Two rollers press the long flaps of a box together before taping. We need what hangs them from the carriage of a rodless air cylinder, on the machine's far side.

Datum: the carriage's upright mounting face, at the level of the head's sole. The roller axes are upright, 28 and 124 mm out from that face, on a line square to it. Rollers are 92 mm across and 30 mm high, and must run just under sole level. Each turns on a 12 mm pin with an M6 thread in its top end, which sits at sole level.

The carriage has four M5 threads, 44 mm wide by 24 high. Their centre is 58 mm up and 36 mm to the outer side of the rollers' line. Towards the machine's middle, stay within 25 mm of that line: with the rollers fully in, a fixed skid at sole level stands 27 mm from it.

The cylinder pushes sideways with 153 N; one roller may take it all. 60 a year.

Rollers hang under a level surface, and the carriage offers an upright one, so the bracket is an L with one bend. It is S235, 4 mm thick, laser-cut and zinc-plated.

The level leg's underside is at sole height, so the pins seat directly against it and M6 screws hold them from above. It ends 18 mm past the outer pin. The upright leg is 80 mm high, 10 mm above the top screws.

Worst is the outer roller alone: 153 N x 124 mm = 19 N m, which twists the upright leg. At 81 mm wide, the shear is 3 x 19,000 / (81 x 4²) = 44 N/mm². The twist moves that roller about 0.7 mm, which the air cylinder's push takes up.

The width covers both the rollers' line and the offset carriage screws, and reaches only 14 mm towards the middle.

CAD program (build123d, mm):

```python
"""Far seam bracket. x = 0 is the exit end of the machine's base, y = 0 its middle and z = 0 the head's sole.
The carriage's mounting face lies on x = 561, and the rollers' line on y = 301."""

from math import acos, sin, tan
from build123d import *

NEAR, FAR = -1, 1  # the operator's side, and the other
SIDES = (NEAR, FAR)
OPEN_GAP = 510
COLUMN_X = 641
CROSSBEAM_W = 60
BEAM_BACK = COLUMN_X - CROSSBEAM_W / 2
SEAM_X = (437, 533)
SEAM_D = 92
SEAM_CYL_V = 58
SEAM_SLIDE_Y = 337
SEAM_Y = (OPEN_GAP + SEAM_D) / 2
X, Y, Z = Vector(1, 0, 0), Vector(0, 1, 0), Vector(0, 0, 1)
AXES = {"x": X, "y": Y, "z": Z}


def outline(corners):
    """A sketch through corners (u, v) or (u, v, radius)."""
    points, runs = [Vector(c[0], c[1]) for c in corners], []
    for k, corner in enumerate(corners):
        here = points[k]
        back, on = (points[k - 1] - here).normalized(), (points[(k + 1) % len(points)] - here).normalized()
        if len(corner) > 2 and corner[2]:
            half = acos(back.dot(on)) / 2
            reach = corner[2] / tan(half)
            runs.append((here + back * reach, here + (back + on).normalized() * corner[2] * (1 / sin(half) - 1), here + on * reach))
        else:
            runs.append((here,))
    with BuildSketch() as sketch:
        with BuildLine():
            for run, after in zip(runs, runs[1:] + runs[:1]):
                if len(run) == 3:
                    ThreePointArc(*run)
                if (run[-1] - after[0]).length > 1e-6:
                    Line(run[-1], after[0])
        make_face()
    return sketch.sketch


def folded(path, t):
    """The section of a sheet folded along its middle line; a corner's third number is its inside radius, else one thickness."""
    points, left, right = [Vector(p[0], p[1]) for p in path], [], []
    ways = [(b - a).normalized() for a, b in zip(points, points[1:])]
    for k, point in enumerate(points):
        before, after = ways[max(k - 1, 0)], ways[min(k, len(ways) - 1)]
        across = Z.cross(before + after).normalized()
        across *= t / 2 / across.dot(Z.cross(after))
        turn, r = before.cross(after).Z, path[k][2] if len(path[k]) > 2 else t
        radii = (0, 0) if abs(turn) < 1e-9 else (r, r + t) if turn > 0 else (r + t, r)
        left.append(((point + across).X, (point + across).Y, radii[0]))
        right.append(((point - across).X, (point - across).Y, radii[1]))
    return outline(left + right[::-1])


def circles(d, points=((0, 0),)):
    with BuildSketch() as sketch:
        with Locations(*[tuple(p) for p in points]):
            Circle(d / 2)
    return sketch.sketch


def shifted(points, du, dv=0):
    return [(p[0] + du, p[1] + dv, *p[2:]) for p in points]


def pad(axis, sketch, start, stop, mode=Mode.ADD):
    """Extrudes a sketch along an axis. Its (u, v) are (y, z) along x, (x, z) along y and (x, y) along z."""
    plane = {"x": Plane.YZ.offset(start), "y": Plane.XZ.offset(-start), "z": Plane.XY.offset(start)}[axis]
    extrude(sketch.moved(plane.location), amount=stop - start, dir=AXES[axis], mode=mode)


def pocket(axis, sketch, start, stop):
    pad(axis, sketch, start, stop, Mode.SUBTRACT)


def holes(axis, d, points=((0, 0),), start=-3000, stop=3000):
    """Holes, right through unless they are given ends. Those of 3, 4, 5, 6, 8, 10, 12 or 20 that take a screw are tapped."""
    pocket(axis, circles(d, points), start, stop)


def handed(part, side):
    """A piece drawn for the far side, or its mirror image for the near side."""
    with BuildPart() as piece:
        add(part)
        if side == NEAR:
            mirror(about=Plane.XZ, mode=Mode.REPLACE)
    return piece.part


def corners_of(size):
    return [(a * size[0] / 2, b * size[1] / 2) for a in SIDES for b in SIDES]


SEAM_DEEP = 50
SEAM_HOLES = corners_of((44, 24))
SEAM_FACE = BEAM_BACK - SEAM_DEEP
side = FAR

with BuildPart() as bracket:
    pad("y", folded([(SEAM_X[0] - 18, 2), (SEAM_FACE - 2, 2), (SEAM_FACE - 2, SEAM_CYL_V + 22)], 4), SEAM_Y - 14, SEAM_SLIDE_Y + 31)
    holes("z", 6.6, [(x, SEAM_Y) for x in SEAM_X])
    holes("x", 5.5, shifted(SEAM_HOLES, SEAM_SLIDE_Y, SEAM_CYL_V))

result = handed(bracket.part, side)
```
